A robot that moves among people speaks its warnings through a speaker in its side. A visible ring frames the speaker, which is mounted from inside.

- The cover is 1.5 mm steel with a round opening of 90.6 mm and four 3.4 mm holes on a 76 mm square about it.
- The speaker's frame is 92 mm square, with M3 inserts 6 deep on the same square. Its round grille, 64.4 across, stands 4.5 in front of the frame and should end level with the cover's outside.
- M3 screws, 10 long, go in from outside.
- The ring should shield the grille's edge from scrapes and fill the opening.
- Light knocks, indoor air, a painted colour.
- Quantity: 200 a year.

Two hundred a year don't pay for a mould, and the part has a step and a flange that would waste material if milled. Nylon powder printing makes both in one piece, tough enough for knocks and ready for paint.

The flange lies between cover and speaker. The grille stands 4.5 mm forward and the cover takes 1.5 of that, so the flange is 3 mm thick. At 96 mm square it laps the 90.6 mm opening all round. A 10 mm screw passes cover and flange and enters the insert by 5.5 mm.

The ring is 90 mm across, which leaves 0.3 mm a side in the opening and centres the part. It stands 1.5 mm proud of the cover, so a scraping rack meets the ring before the grille. Its edges are rounded by 1 mm.

The bore is 65 mm, 0.3 mm clear of the grille on every side.

CAD program (FreeCAD, mm):

```python
"""Speaker bezel. z = 0 is the back of its flange; the ring stands out through the shell."""

import FreeCAD as App
import Part
from FreeCAD import Vector

THIN_SHEET = 1.5
BEZEL_D = 90
GRILLE_D = 65
SPEAKER_SCREWS = 76
BEZEL_RISE, BEZEL_FLANGE, BEZEL_T = 1.5, 96, 3  # the flange lies behind the shell
CLEAR = {3: 3.4, 4: 4.5, 5: 5.5, 6: 6.6, 8: 9}  # ISO 273 clearance holes
CORNERS = [(1, 1), (1, -1), (-1, 1), (-1, -1)]  # signs of x and y at a square's four corners


def square(pitch):
    return [(i * pitch / 2, j * pitch / 2) for i, j in CORNERS]


height = BEZEL_T + THIN_SHEET + BEZEL_RISE

flange = Part.makeBox(BEZEL_FLANGE, BEZEL_FLANGE, BEZEL_T,
                      Vector(-BEZEL_FLANGE / 2, -BEZEL_FLANGE / 2, 0))
upright = [e for e in flange.Edges if abs(e.CenterOfMass.z - BEZEL_T / 2) < 1e-4]
flange = flange.makeFillet(8, upright)

screws = [Part.makeCylinder(CLEAR[3] / 2, BEZEL_T + 2, Vector(x, y, -1))
          for x, y in square(SPEAKER_SCREWS)]
grille = Part.makeCylinder(GRILLE_D / 2, height + 2, Vector(0, 0, -1))

bezel = flange.fuse(Part.makeCylinder(BEZEL_D / 2, height)).removeSplitter()
bezel = bezel.cut(screws + [grille])

rims = [e for e in bezel.Edges if abs(e.CenterOfMass.z - height) < 1e-4]
bezel = bezel.makeFillet(1, rims)

result = bezel
Part.show(result)
```
